The camera housing at the front of a rubble robot needs its underside closed. Measure x from the housing's rear face and z from mid-height. Two side cheeks, 1 mm thick and 77 mm apart inside, have a lower edge that runs at z = -34 mm to x = 65, then slopes up to (84, -20) and continues upright. Their 2.4 mm holes lie at (14, -28.5), (32, -28.5), (49, -28.5) and (71.2, -22.6). A rear wall fills x = 0 to 2 mm, and the front plate begins at z = -11.5 mm. The robot can press this end on a stone with 25 N, and it drags over rubble. Three a year, removable for access to the camera.

One folded sheet can form floor, chin and front lip without a seam where the head strikes first. I laser cut it from 2 mm 5052-H32, which folds well, and anodise it black. The chin slopes at 36 degrees, so the head rides up on an edge.

For the cheeks' screws, tabs are folded up at both sides: one 43 mm long for the three floor holes and a short one on the chin. Relief cuts beside them keep the bends apart. The tabs are tapped M2 in a jig after folding, so they match the cheeks and need no loose nuts.

The sheet stops 0.2 mm short of the rear wall and the front plate, so that it slides in between them. If a 20 mm strip alone carried 25 N across the 77 mm, it would see 36 MPa, well within this alloy.

CAD program (CadQuery, mm):

```python
"""Head floor."""

import math
import cadquery as cq

# x runs from the housing's rear face to its front face
LENGTH, WIDTH, HEIGHT = 84, 79, 68
SEAM = -11.5  # z of the face plate's lower edge
CHIN = (19, 14)  # length and height of the facet under the face
FLOOR_SCREWS = (14, 32, 49)  # x
SHELL_T, CHEEK_T = 2, 1  # the shell is tapped M2
TAB_DEPTH, TAB_HOLE, TAB_END, TAB_RELIEF = 9, 5.5, 4, 1
Z = cq.Vector(0, 0, 1)
SIDES = (-1, 1)


def folded(corners, t):
    """The section of a sheet bent with an inside radius of t, by its outer corners; the metal lies to their left."""
    points = [cq.Vector(*c) for c in corners]
    lefts = [Z.cross(b - a).normalized() for a, b in zip(points, points[1:])]
    inner = [p + (a + b) * (t / (1 + a.dot(b))) for p, a, b in zip(points, lefts[:1] + lefts, lefts + lefts[-1:])]

    section = cq.Sketch().polygon(points + inner[::-1] + points[:1])
    for line, r in ((points, 2 * t), (inner, t)):
        for p in line[1:-1]:
            section = section.reset().vertices(cq.selectors.NearestToPointSelector(p.toTuple())).fillet(r)
    return section.reset()


half = WIDTH / 2 - CHEEK_T  # half the width between the cheeks
top = HEIGHT / 2
run, rise = CHIN

# the outer corners of the sheet, and its tabs as (panel, screws along that panel)
corners = [(SHELL_T + 0.2, -top), (LENGTH - run, -top), (LENGTH, rise - top), (LENGTH, SEAM - 0.2)]
tabs = [(0, [x - corners[0][0] for x in FLOOR_SCREWS]), (1, [math.hypot(run, rise) / 2])]

# A folded sheet between the cheeks, with tapped tabs for their screws
floor = cq.Workplane("XZ").placeSketch(folded(corners, SHELL_T)).extrude(half, both=True)

for panel, places in tabs:
    a, b = (cq.Vector(*c) for c in corners[panel:panel + 2])
    along = (b - a).normalized()
    start, end = min(places) - TAB_END, max(places) + TAB_END
    middle = a + along * ((start + end) / 2)
    across = cq.Plane(origin=(middle.x, 0, middle.y), xDir=(0, 1, 0), normal=(along.x, 0, along.y))

    relief = 2 * SHELL_T + TAB_RELIEF
    reliefs = (
        cq.Workplane(across)
        .pushPoints([(side * (half - relief / 2), SHELL_T / 2) for side in SIDES])
        .box(relief, SHELL_T, end - start + 2 * TAB_RELIEF)
    )
    channel = (
        cq.Workplane(across)
        .placeSketch(folded([(-half, TAB_DEPTH), (-half, 0), (half, 0), (half, TAB_DEPTH)], SHELL_T))
        .extrude((end - start) / 2, both=True)
    )
    spots = [(a + along * s + Z.cross(along) * TAB_HOLE).toTuple()[:2] for s in places]
    holes = cq.Workplane("XZ").pushPoints(spots).circle(2 / 2).extrude(half + 1, both=True)
    floor = floor.cut(reliefs).union(channel).cut(holes)

result = floor
```
